When the robot crosses a floor step, its battery must not jump off its runners. Design the hold-down. It stays in place while the pack slides in and out beneath it from the rear.

Measure from the floor and the robot's centreline. The pack is 244 mm wide, weighs 10 kg, and its top is at 184 mm; the upper edges have 4 mm chamfers. On each side a steel shelf has its top at 116 mm and its inner edge at 126 mm, with an M6 thread at 142 mm. The cover's inside hangs at 191.7 mm.

Allow a shock of 3 g, so 300 N upward, with the pack's stiff lid bearing near its edges. Dry indoor air. One per robot, 200 a year.

Between the pack's lid and the cover there are 7.7 mm, which suits a thin strap. I use 2 mm S235, 40 mm wide, bent into a hat over the pack and zinc-plated.

The strap's underside runs 1.5 mm above the lid, so the pack can hardly lift. Its top at 187.5 mm stays 4.2 mm below the cover. With a gap of only 0.5 mm the pack would jam in some robots: the welded runners and shelves can stray about 1 mm against each other, and the bent legs 0.3 mm, together 0.8 mm more than that gap. Of the 1.5 mm, 0.2 mm is left at worst. The legs stand 2 mm off the pack's sides and drop to the shelves, where feet with 6.6 mm holes take the M6 screws.

The stiff lid pushes near its edges, so the load goes almost straight into the legs, 150 N each. The foot bends most: from leg to screw head is about 12 mm, which gives 150 × 12 / (40 × 2² / 6) = 68 MPa.

The blank is laser-cut with its holes and bent four times, the feet first.

The model, in CadQuery:

```python
"""Battery strap."""

import cadquery as cq

NOTCH_Z = 46
CASTER_H = 105
SHELF_T = 10
WELL_T = 1
CASTER_SEAT = CASTER_H + WELL_T
BATTERY = (244, 160, 138)
BATTERY_Z = NOTCH_Z
STRAP_W = 40
STRAP_T = 2
STRAP_X = 142
STRAP_GAP = 1.5  # over the pack's lid; welds and bends can stray 1.3
SHELF_Z = CASTER_SEAT + SHELF_T
SIDES = (1, -1)

LEG_X = BATTERY[0] / 2 + 3  # middle of the strap's upright
LID_Z = BATTERY_Z + BATTERY[2] + STRAP_GAP  # underside of the strap's top

STRAP_HALF = [
    (LEG_X + STRAP_T / 2, LID_Z + STRAP_T),
    (LEG_X + STRAP_T / 2, SHELF_Z + STRAP_T),
    (STRAP_X + 12, SHELF_Z + STRAP_T),
    (STRAP_X + 12, SHELF_Z),
    (LEG_X - STRAP_T / 2, SHELF_Z),
    (LEG_X - STRAP_T / 2, LID_Z),
]
STRAP_LINE = STRAP_HALF + [(-x, z) for x, z in STRAP_HALF[::-1]]


def inside_bend(edge):
    """The bend corners on the hollow side of the strap."""
    c = edge.Center()
    return abs(c.x) < STRAP_X and SHELF_Z + STRAP_T / 2 < c.z < LID_Z + STRAP_T / 2


def outside_bend(edge):
    """The bend corners on the round side of the strap."""
    c = edge.Center()
    return abs(c.x) < STRAP_X and not SHELF_Z + STRAP_T / 2 < c.z < LID_Z + STRAP_T / 2


strap = cq.Workplane("XZ").polyline(STRAP_LINE).close().extrude(STRAP_W / 2, both=True)
strap = strap.edges("|Y").filter(inside_bend).fillet(STRAP_T)
strap = strap.edges("|Y").filter(outside_bend).fillet(2 * STRAP_T)

holes = (
    cq.Workplane("XY")
    .pushPoints([(s * STRAP_X, 0) for s in SIDES])
    .circle(6.6 / 2)
    .extrude(2 * SHELF_Z)
)

result = strap.cut(holes)
```
